An insulating wall for the first zone of a tubular furnace element, which also holds the live wire overhead. 150 a year. Wire 1,380 °C in air; bore 320 mm, at 1,350 °C; steel jacket 397 mm inside, at 370 °C.

From the axis and front face, looking rearward; zone length 263 mm:

- Wire: 5 mm, 47 equally spaced runs at radius 167, waved to 12.8 wide, two astride the top; enters finished from the front.
- Loose ribs: 23, entering behind the wire's rear returns; tails 6 to 10 wide, 6 high.
- Bands: 359.5 outside, 17.5 into each end; the rear slides.
- Leads: upright 10 mm rods, 12 right at 45, 12 left at 218; 16 mm bushes above height 190.
- Probe guides: 10 mm, 38.3° left at 233, 53.6° left at 28; fittings need 20 mm outside radius 192.
- Jacket dowel: 10 mm, top, at 131.5, to radius 185.5.

One seamless tube fills the 38.5 mm between bore and jacket. High-alumina fibre stands the wire's heat and insulates: at 0.24 W/mK the zone loses 2π × 0.24 × 0.263 × 980 / ln(198.5/160), about 1.8 kW. The liner is sawn from vacuum-formed tube, then milled and drilled.

Each run lies in a T groove, 13.5 mm wide and 6 deep, behind a 6 mm slot. Its waves rest on lips 4 mm thick. The leading returns cannot pass the ribs they straddle, so every second rib is left out, with a dovetail channel for the loose one.

A 360 mm socket at each end takes half a band. This stepped joint leaves no straight path from wire to steel, and the rear band can slide in it.

The webs between grooves are about 9 mm wide, narrower than a guide. The two ribs with probe ports are therefore cut back 40 mm from the liner's ends.

CAD program (build123d, mm):

```python
"""Front liner."""

from math import radians, tan
from build123d import *

LENGTH, JACKET_R = 2400, 200
THIN, THICK = 1.5, 2  # the casing's two sheets
BORE_R, BODY_R = 160, JACKET_R - THIN
BAND = RING_T = 35  # a band lies half in the sockets of two liners: a stepped joint that may slide
SOCKET = BAND / 2
SOCKET_R = 180
TAIL_NECK, TAIL_W, TAIL_H = 6, 10, 6  # dovetail of a loose rib, which slides in behind the wire
DOWEL_D, DOWEL_L = 10, 16  # pins each liner to the jacket at its middle, so that growth and shrinkage shift no port or lead more than 1.5
CEMENT = 0.2  # a hole in the fibre is so much wider than what it takes
BOUNDS = (THICK + RING_T, 300, 750, 1200, 1650, 2100, LENGTH - THICK - RING_T)
SLOTS, SLOT_W = (47, 39, 39, 39, 39, 47), 6
ZONES = list(zip(BOUNDS, BOUNDS[1:], SLOTS))
FIRST_RIBS = (1, 2, 2, 2, 2, 1)  # the first rib from the top that slides in, so that all ports lie in ribs of the tube itself
RIBS = [[k * 360 / slots for k in range(first, slots, 2)] for first, slots in zip(FIRST_RIBS, SLOTS)]
WIRE_R = 167
GROOVE_W, GROOVE_H = 13.5, 6  # a T behind each slot, with lips 4 thick before it and 28.5 of fibre behind
LEAD_D = 10
POLE_X, BLOCK_PITCH = 12, 90
BUSH_D = 16
BUSH_Z = 190
LEAD_Y = BLOCK_PITCH / 2
LEADS = [(side * POLE_X, y + side * LEAD_Y) for ends in zip(BOUNDS, BOUNDS[1:]) for side, y in zip((1, -1), ends)]
DOWELS = [(front + rear) / 2 for front, rear, _ in ZONES]
PROBE_ANGLE, PROBES = -38, (270, 525, 975, 1425, 1875, 2130)
LIMIT_ANGLE, LIMITS = -54, (65, 845, 1555, 2335)
GUIDE_D = 10
NOTCH_D, NOTCH_R, NOTCH_DEPTH = 20, 162, 40  # an end zone's rib is narrower than a guide, and is cut back past it from the liner's end
WELL_D, WELL_R = 20, 192  # room in the fibre round a boss or a fitting's stem
DOWN = (Align.CENTER, Align.CENTER, Align.MAX)


def around(angle, y, radius=0):
    """A place round the axis, with its z pointing outward."""
    return Pos(0, y, 0) * Rot(0, angle, 0) * Pos(0, 0, radius)


def across(y):
    """The plane across the axis at y. It faces the loading end."""
    return Plane.XZ.offset(-y)


def mirrored(half):
    return [(-x, z) for x, z in reversed(half)] + half


def on_rib(angle, y):
    """The place at y on the middle of the rib that lies nearest to this angle."""
    pitch = next(360 / n for front, rear, n in ZONES if front < y < rear)
    return round(angle / pitch) * pitch, y


CONTROL_PORTS = [on_rib(PROBE_ANGLE, y) for y in PROBES]
LIMIT_PORTS = [on_rib(LIMIT_ANGLE, y) for y in LIMITS]
PORTS = CONTROL_PORTS + LIMIT_PORTS


def drilled(d, depth):
    """The room that a drill leaves: its full diameter to this depth, then its point."""
    with BuildPart() as room:
        Cylinder(d / 2, depth, align=DOWN)
        with Locations((0, 0, -depth)):
            Cone(0, d / 2, d / 2 / tan(radians(118 / 2)), align=DOWN)
    return room.part


def slotted_ring(slots):
    with BuildSketch() as section:
        Circle(BODY_R)
        Circle(BORE_R, mode=Mode.SUBTRACT)
        with PolarLocations(WIRE_R, slots, start_angle=90 + 180 / slots):
            Rectangle(GROOVE_H, GROOVE_W, mode=Mode.SUBTRACT)
            Rectangle(2 * GROOVE_H, SLOT_W, align=(Align.MAX, Align.CENTER), mode=Mode.SUBTRACT)
    return section.sketch


def rib_room(slots):
    """All that lies between the two slots beside the top, and a dovetail behind it."""
    corner, middle = (Vector(x, z).rotate(Axis.Z, -180 / slots) for x, z in ((-GROOVE_W / 2, WIRE_R + GROOVE_H / 2), (0, WIRE_R)))
    with BuildSketch() as room:
        Polygon(*mirrored([(TAIL_W / 2, corner.Y + TAIL_H), (TAIL_NECK / 2, corner.Y), (corner.X, corner.Y), (middle.X, middle.Y)]), (0, 0), align=None)
    return room.sketch


def liner_section(zone):
    ring, room = slotted_ring(SLOTS[zone]), rib_room(SLOTS[zone])
    with BuildSketch() as section:
        add(ring)
        with Locations(*[Rot(0, 0, -angle) for angle in RIBS[zone]]):
            add(room, mode=Mode.SUBTRACT)
    return section.sketch


def liner_holes(zone):
    """Place, diameter and depth of a liner's holes. Those of probes and leads are stepped, and open into the bore."""
    front, rear, _ = ZONES[zone]
    through = JACKET_R - BORE_R + 2
    port = ((WELL_D, JACKET_R - WELL_R), (GUIDE_D + CEMENT, through))
    lead = ((BUSH_D + CEMENT, JACKET_R - BUSH_Z), (LEAD_D + CEMENT, through))
    return ([(around(angle, y - front, JACKET_R), *step) for angle, y in PORTS if front < y < rear for step in port]
            + [(Pos(x, y - front, JACKET_R), *step) for x, y in LEADS if front < y < rear for step in lead]
            + [(Pos(0, DOWELS[zone] - front, JACKET_R), DOWEL_D + CEMENT, DOWEL_L)])


def liner_notches(zone, end):
    """The places, at this end of a liner, of the ribs that are cut back for a guide."""
    front, rear, _ = ZONES[zone]
    return [around(angle, end, NOTCH_R) for angle, y in PORTS if front < y < rear and abs(y - front - end) < NOTCH_DEPTH]


zone = 0

front, rear, _ = ZONES[zone]
section = liner_section(zone)
holes = [place * drilled(d, depth) for place, d, depth in liner_holes(zone)]
with BuildPart() as body:
    with BuildSketch(across(0)):
        add(section)
    extrude(amount=front - rear)
    with BuildSketch(across(0), across(rear - front - SOCKET)):
        Circle(SOCKET_R)
    extrude(amount=-SOCKET, mode=Mode.SUBTRACT)
    for notch in liner_notches(zone, 0) + liner_notches(zone, rear - front):
        with Locations(notch * Rot(90, 0, 0)):
            Cylinder(NOTCH_D / 2, 2 * NOTCH_DEPTH, mode=Mode.SUBTRACT)
    for hole in holes:
        add(hole, mode=Mode.SUBTRACT)

result = body.part
```
